- Rear half of the split outer race of a crossed roller bearing that carries a robot joint's output.
- Datum: the face on the gearbox housing. Heights run toward the output.
- Housing: 48.49 spigot, 2.5 high. Ten M3 screws pass through to it on a 56 circle, 18° either side of every 72°.
- Front ring: seats at height 7, with a 48.5 H5 recess 2 deep that must be centred from here. A rebate around that recess holds this joint's 1 mm O-ring. Five M3 screws, at every 72° on the same circle, reach 5 mm into this piece.
- A 3 mm dowel at 36° clocks all three pieces and must stay in this one.
- Rollers: 44 of 3 x 2.8, alternately at 45°, on a 42.5 circle at height 8.9. The hub turning inside is 42 across.
- Loads: 64 Nm tilting, 757 N across, 1,130 N along.
- The whole must pass a 63 bore; grease stays in.
- Quantity: 3,000 a year.

The rollers need a hard, true track, while the five screws and the dowel need metal that can be tapped and reamed. So I turn the ring from 100Cr6 tube, harden only the race, and grind race and pilots in one holding.

The race is a single 45° flank; the front ring supplies the other. Below it the bore is 43, which leaves 0.5 mm a side around the hub. The recess for the housing's spigot is 48.5 and 2.7 deep, so the flat faces meet before the spigot bottoms. My own spigot is 48.49 and 1.8 high, 0.2 short of the front ring's floor for the same reason.

An open rebate 0.75 deep around the recess squeezes a 1 mm O-ring by a quarter. The outside is 62, to pass the 63 bore. The dowel hole is 2.98, a press fit, and the M3 threads run right through.

The part in CadQuery (millimetres):

```python
"""Rear ring. Rear half of the outer race. It sits on the housing's spigot, and its own spigot carries the front ring.
The ring is drawn up from its face on the housing. Heights named _Z count from the rear of the housing's flange, 20 lower."""

from math import cos, radians, sin, sqrt
import cadquery as cq

EDGE = 0.3  # lead-in chamfer
FINE_EDGE = 0.2
FIT = 0.01
PRESS = 0.02  # interference of the dowel
CLEARANCE = {3: 3.4, 4: 4.5, 5: 5.3}
BARREL_D, HOUSING_Z = 62, 20
RING_SPIGOT_D, RING_SPIGOT_H = 48.5, 2.5
RING_SCREW_SINK = 3.6
SEAM_Z = 27
RACE_SPIGOT_H, RACE_GAP = 1.8, 0.2  # the rear ring's spigot centres the front ring, and stops this far short of the recess's floor
RACE_Z = SEAM_Z + RACE_SPIGOT_H + RACE_GAP / 2
ROLLER_CIRCLE = 42.5
ROLLER_D = 3
RACE_HALF = ROLLER_D / sqrt(2)  # from a roller's centre to the apex of a V
RACE_END_R = ROLLER_CIRCLE / 2 + RACE_HALF - RACE_GAP / 2  # where the outer flanks end, at the gap between the rings
RING_BORE = ROLLER_CIRCLE + 0.5
RACE_MOUTH = RACE_HALF - (RING_BORE - ROLLER_CIRCLE) / 2  # half the width of a V where it opens
RECESS_DEPTH = RING_SPIGOT_H + 0.2
JOINT_GROOVE_W, JOINT_GROOVE_DEPTH = 1.3, 0.75
SCREW_CIRCLE, SCREW_GROUPS, SCREW_STEP = 56, 5, 18
RING_SCREW = 3
RING_SCREW_ANGLES = [360 / SCREW_GROUPS * k for k in range(SCREW_GROUPS)]
HOUSING_SCREW_ANGLES = [a + side * SCREW_STEP for a in RING_SCREW_ANGLES for side in (-1, 1)]
DOWEL_D = 3
DOWEL_ANGLE = 2 * SCREW_STEP


def polar(radius, angle):
    return radius * cos(radians(angle)), radius * sin(radians(angle))


def on_circle(diameter, angles):
    return [polar(diameter / 2, a) for a in angles]


REAR_RING_T = SEAM_Z - HOUSING_Z
REAR_RING_H, REAR_RACE = REAR_RING_T + RACE_SPIGOT_H, RACE_Z - HOUSING_Z
JOINT_GROOVE_R = RING_SPIGOT_D / 2 + JOINT_GROOVE_W
RACE_SPIGOT_R = (RING_SPIGOT_D - FIT) / 2

ring = (
    cq.Workplane("XZ")
    .moveTo(JOINT_GROOVE_R, 0)
    .lineTo(BARREL_D / 2 - FINE_EDGE, 0)
    .line(FINE_EDGE, FINE_EDGE)
    .lineTo(BARREL_D / 2, REAR_RING_T - FINE_EDGE)
    .line(-FINE_EDGE, FINE_EDGE)
    # spigot for the front ring
    .lineTo(RACE_SPIGOT_R + FINE_EDGE, REAR_RING_T)
    .tangentArcPoint((-FINE_EDGE, FINE_EDGE))
    .lineTo(RACE_SPIGOT_R, REAR_RING_H - EDGE)
    .line(-EDGE, EDGE)
    # flank of the race, and the bore
    .lineTo(RACE_END_R, REAR_RING_H)
    .lineTo(RING_BORE / 2, REAR_RACE - RACE_MOUTH)
    .lineTo(RING_BORE / 2, RECESS_DEPTH)
    # recess for the housing's spigot
    .lineTo(RING_SPIGOT_D / 2 - FINE_EDGE, RECESS_DEPTH)
    .tangentArcPoint((FINE_EDGE, -FINE_EDGE))
    .lineTo(RING_SPIGOT_D / 2, JOINT_GROOVE_DEPTH + FINE_EDGE)
    .line(FINE_EDGE, -FINE_EDGE)
    # joint groove
    .lineTo(JOINT_GROOVE_R - EDGE, JOINT_GROOVE_DEPTH)
    .tangentArcPoint((EDGE, -EDGE))
    .close()
    .revolve(360, (0, 0), (0, 1))
)

ring = (
    ring.copyWorkplane(cq.Workplane("XY", origin=(0, 0, REAR_RING_T)))
    .pushPoints(on_circle(SCREW_CIRCLE, HOUSING_SCREW_ANGLES))
    .hole(CLEARANCE[RING_SCREW])
    .pushPoints(on_circle(SCREW_CIRCLE, RING_SCREW_ANGLES))
    .cskHole(RING_SCREW, RING_SCREW_SINK, 90)
    .pushPoints(on_circle(SCREW_CIRCLE, [DOWEL_ANGLE]))
    .cskHole(DOWEL_D - PRESS, RING_SCREW_SINK, 90)
)

result = ring
```
